Inside a soldering oven's vacuum chamber, four posts hold a heat shield, a live graphite heating element and a graphite work plate above one another.

Heights are in mm from the chamber's floor.

- Floor: a blind hole, 10 in diameter and 7 deep, for each post.
- Shield: steel sheet, underside at 12, hole 17.5, its middle 1.25 inward of the post's when cold. When hot it moves outward by 2.5 at a post.
- Element: underside at 31, hole 10, at 42 V and up to 950 °C. It moves by 0.8.
- Work plate: underside at 45, with a blind hole 6 in diameter and 3 deep. It must lift off by hand.
- The plate weighs 1 kg and its load 5 kg; while the load is set down, one post may carry it all.
- Pressure runs from 0.065 mbar to 2.8 bar gauge. Nothing may give off vapour or trap air.
- 120 posts a year.

Each post has to insulate at 950 °C, survive fast heating and release nothing into the vacuum. Boron nitride does all three, and unlike harder ceramics it can be turned with ordinary tools. It must be a grade without boric oxide binder, which takes up moisture from the air and gives it off as vapour when heated. It is cut dry, so no coolant soaks in.

One stepped post sets all three heights. Shoulders at 12, 31 and 45 mm carry shield, element and plate; the diameters above them shrink from 14 to 8 to 5 mm. The element has 1 mm of play round its step, more than its 0.8 mm of movement. The shield has 1.75 mm each way, enough for 2.5 mm because its holes start 1.25 mm inward and end 1.25 mm outward.

The top pin is 2.5 mm high in a 3 mm hole, so the plate rests on the shoulder and not on the pin. Less its two vent grooves, that shoulder bears on 20 mm²: 60 N / 20 mm² = 3.0 MPa.

Below, a 9.8 mm spigot, 6 mm long, stands loosely in the floor. The 20 mm base takes the weight, but it also covers the floor's hole, as the top shoulder covers the plate's, so plain faces would trap air in both. Grooves 1 mm wide and 0.5 mm deep let it out: across the base's underside, from spigot to rim, and across the top shoulder, from pin to edge. Each face has two, on opposite sides, because a spigot or pin that leans on its hole's wall can shut the groove there.

CAD program (build123d, mm):

```python
"""Ceramic post. Its three shoulders carry shield, element and work plate."""

from build123d import *

Z = Vector(0, 0, 1)
ROOM_H = 115
POST_SEAT = (10, 7)
SHIELD_Z = -103
HEATER_Z = -84
PLATE_Z = -70
PLATE_SEAT = (6, 3)
VENT_W, VENT_DEEP = 1, 0.5  # grooves that let air out of the holes in floor and plate


def seat(point, way, across=None):
    """A place whose z axis points along way."""
    return Plane(origin=point, x_dir=across, z_dir=way).location


def rods(starts, way, d, length, mode=Mode.ADD):
    with Locations(*[seat(start, way) for start in starts]):
        Cylinder(d / 2, length, align=(Align.CENTER, Align.CENTER, Align.MIN), mode=mode)


def rod(start, way, d, length):
    rods([start], way, d, length)


def disc(d, z0, z1, mode=Mode.ADD):
    rods([(0, 0, z0)], Z, d, z1 - z0, mode)


POST_STEPS = [(d, top + ROOM_H) for d, top in ((20, SHIELD_Z), (14, HEATER_Z), (8, PLATE_Z), (PLATE_SEAT[0] - 1, PLATE_Z + PLATE_SEAT[1] - 0.5))]
*SHOULDERS, (PIN_D, PIN_TOP) = POST_STEPS
POST_SPIGOT = (POST_SEAT[0] - 0.2, POST_SEAT[1] - 1)

with BuildPart() as post:
    for d, top in SHOULDERS:
        disc(d, 0, top)
    with Locations((0, 0, 0), (0, 0, PLATE_Z + ROOM_H - VENT_DEEP)):  # base's underside and top shoulder
        Box(2 * SHOULDERS[0][0], VENT_W, VENT_DEEP, align=(Align.CENTER, Align.CENTER, Align.MIN), mode=Mode.SUBTRACT)
    # Spigot and pin come after the cut and fill its middle, so that a groove is left on each side of them
    rod((0, 0, VENT_DEEP), -Z, POST_SPIGOT[0], POST_SPIGOT[1] + VENT_DEEP)
    disc(PIN_D, 0, PIN_TOP)

result = post.part
```
